All cables and hoses of a small robot plug in at the back of its base, on this part. x is measured from the middle and z from the base's underside, seen from inside.

Requirements:
- it closes a rear face 93 mm wide, from z 30 to 130, with M4 threads at x ±40.5, z 39 and 121;
- 25-way D-sub at (0, 58), where its board has room: its flange bears on the panel's inside, and its shell, 39 x 8, passes through; two M3 posts 47 apart;
- power inlet: 21 mm square body, flange 40 x 28, two M3 screws 30 apart along the flange;
- round tool socket: M20 thread, 27 mm flange;
- three air couplings, M10, with nuts 12 across flats;
- two M4 earth studs, in electrical contact with the panel;
- plugs are pushed and pulled by hand;
- dry indoor air; 1,000 needed yearly.

Everything here is a hole in a flat sheet, so the panel is laser-cut from 1.5 mm DC01. Zinc plating keeps it conductive for the earth studs; paint would have to be scraped off under them.

It measures 92 x 96 mm, just inside the rear face. I arrange the fittings in three rows. The two large ones go on top: the inlet at (15, 106) and the tool socket at (−23, 104), with 4.5 mm between their flanges. Below them, at z 82, the air couplings stand 15 mm apart, which leaves 1.1 mm between the corners of their nuts however these end up turned. The earth studs flank them at x ±31. The D-sub has the bottom row to itself.

The cut-outs are 22 mm square for the inlet, 41 x 11 for the D-sub, and 0.4 mm over the thread for the round fittings. Screws for the inlet and the D-sub's posts pass 3.4 mm holes.

The part in CadQuery (millimetres):

```python
"""Connector panel, lying flat: y is the height above the base's underside, and the outer face is on z = 0."""

import cadquery as cq

CLEAR = {3: 3.4, 4: 4.5, 5: 5.5, 6: 6.6, 8: 9}  # ISO 273 clearance holes
SHEET = 1.5


def grid(us, vs):
    return [(u, v) for u in us for v in vs]


def both(size):
    return -size, size


REAR_TAPS = grid(both(40.5), (39, 121))
REAR_PANEL_SIZE, REAR_PANEL_Z = (92, 96), 80
SOCKET_THREAD = 20
COUPLING_THREAD = 10
REAR_SOCKET, REAR_COUPLINGS, EARTH_SPOTS = (-23, 104), grid((-15, 0, 15), [82]), grid(both(31), [82])
INLET_AT, INLET_CUTOUT, INLET_SPOTS = (15, 106), 22, grid(both(15), [0])  # bulkhead housing of size 3A
BOARD_Z = 58
DSUB_CUTOUT, DSUB_POSTS = (41, 11), grid(both(23.5), [0])  # IEC 60807-3, 25 ways


def rounded(size, corner, at=(0, 0)):
    return cq.Workplane("XY").moveTo(*at).rect(*size).extrude(SHEET).edges("|Z").fillet(corner)


panel = (
    rounded(REAR_PANEL_SIZE, 3, (0, REAR_PANEL_Z))
    .cut(rounded(DSUB_CUTOUT, 2, (0, BOARD_Z)))
    .cut(rounded((INLET_CUTOUT, INLET_CUTOUT), 1, INLET_AT))
)

posts = [(x, BOARD_Z + z) for x, z in DSUB_POSTS] + [(INLET_AT[0] + x, INLET_AT[1] + z) for x, z in INLET_SPOTS]
for spots, d in (
    (REAR_TAPS + EARTH_SPOTS, CLEAR[4]),
    ([REAR_SOCKET], SOCKET_THREAD + 0.4),
    (REAR_COUPLINGS, COUPLING_THREAD + 0.4),
    (posts, CLEAR[3]),
):
    panel = panel.cut(cq.Workplane("XY").pushPoints(spots).circle(d / 2).extrude(SHEET))

result = panel
```
